Push-in tube fittings let go of the tube when their collar is pressed. On one fitting of a filament feeder we want the collar held out, so that neither a finger nor the moving tube can press it. The user takes the holder off by hand to change the tube, and puts it back.

From the fitting's end face, outwards: the collar's neck is 6.0 mm across and shows for 1.8 mm, then comes the collar's 10 mm rim. From the same face back: 8.4 mm across for 0.7 mm, a 9.6 mm barrel for the next 2.0 mm, then a hexagon 11.3 mm over its corners. The tube runs through the middle, so the part has to go on from the side.

Take 20 N as the push on the collar. Indoors, up to 50 °C. Make it easy to see. 30,000 a year.

Going on from the side means an open C that springs over the neck. Acetal flexes and recovers well, and moulds in a bright blue that is easy to find.

The C is 1.6 mm thick in the 1.8 mm space, so the collar can move only 0.2 mm. Its bore is 6.2 mm, loose on the 6.0 mm neck, and its outside is 12.2 mm, which stands past the collar's rim for a fingertip.

The mouth is 5.5 mm wide, so the jaws open by 0.5 mm as they pass the neck and then hold it. Outside the mouth the jaws flare at 30° a side to lead the clip on. Their ends are rounded by 0.5 mm.

A curved tab opposite the mouth reaches 2.2 mm back over the fitting's barrel, 0.2 mm clear of it and short of the hexagon. It has slight draft. The whole shape leaves a two-part mould without a slide.

CAD program (OpenSCAD, mm):

```openscad
// Collar clip. A C that snaps round the collar's neck and holds the collar out; its tab lies over the fitting's barrel.

$fn = 96;

DRAFT = 0.5;
CLIP_D = 12.2;
CLIP_T = 1.6;
TAB_L = 2.2;
TAB_T = 1.1;
TAB_ANGLE = 66;
CLIP_BORE = 6.2;
CLIP_MOUTH = 5.5;
JAW_X = -1.9;
LEAD_IN = 30;
TIP_R = 0.5;    // rounding of the jaw tips
eps = 0.01;

mouth_y = CLIP_MOUTH / 2;
taper = TAB_L * tan(2 * DRAFT);

// The tip's arc touches the lead-in and the clip's outer circle.
tip_h = JAW_X * sin(LEAD_IN) + mouth_y * cos(LEAD_IN) + TIP_R;
tip_d = CLIP_D / 2 - TIP_R;
tip_a = 90 - LEAD_IN + acos(tip_h / tip_d);
tip_start = 270 - LEAD_IN;
tip_steps = 24;

module mouth() {
    upper = [
        [0, mouth_y],
        [JAW_X, mouth_y],
        for (i = [0 : tip_steps])
            let (a = tip_start + (tip_a - tip_start) * i / tip_steps)
            [tip_d * cos(tip_a) + TIP_R * cos(a),
             tip_d * sin(tip_a) + TIP_R * sin(a)],
        [CLIP_D * cos(tip_a), CLIP_D * sin(tip_a)]
    ];
    lower = [for (i = [len(upper) - 1 : -1 : 0]) [upper[i][0], -upper[i][1]]];
    polygon(concat(upper, lower));
}

module clip() {
    linear_extrude(CLIP_T)
        difference() {
            circle(d = CLIP_D);
            circle(d = CLIP_BORE);
            mouth();
        }
}

module tab() {
    rotate([0, 0, -TAB_ANGLE / 2])
        rotate_extrude(angle = TAB_ANGLE)
            polygon([
                [CLIP_D / 2 - TAB_T + eps, eps],
                [CLIP_D / 2 - TAB_T, 0],
                [CLIP_D / 2 - TAB_T + taper, -TAB_L],
                [CLIP_D / 2 - taper, -TAB_L],
                [CLIP_D / 2, 0],
                [CLIP_D / 2 - eps, eps]
            ]);
}

union() {
    clip();
    tab();
}
```
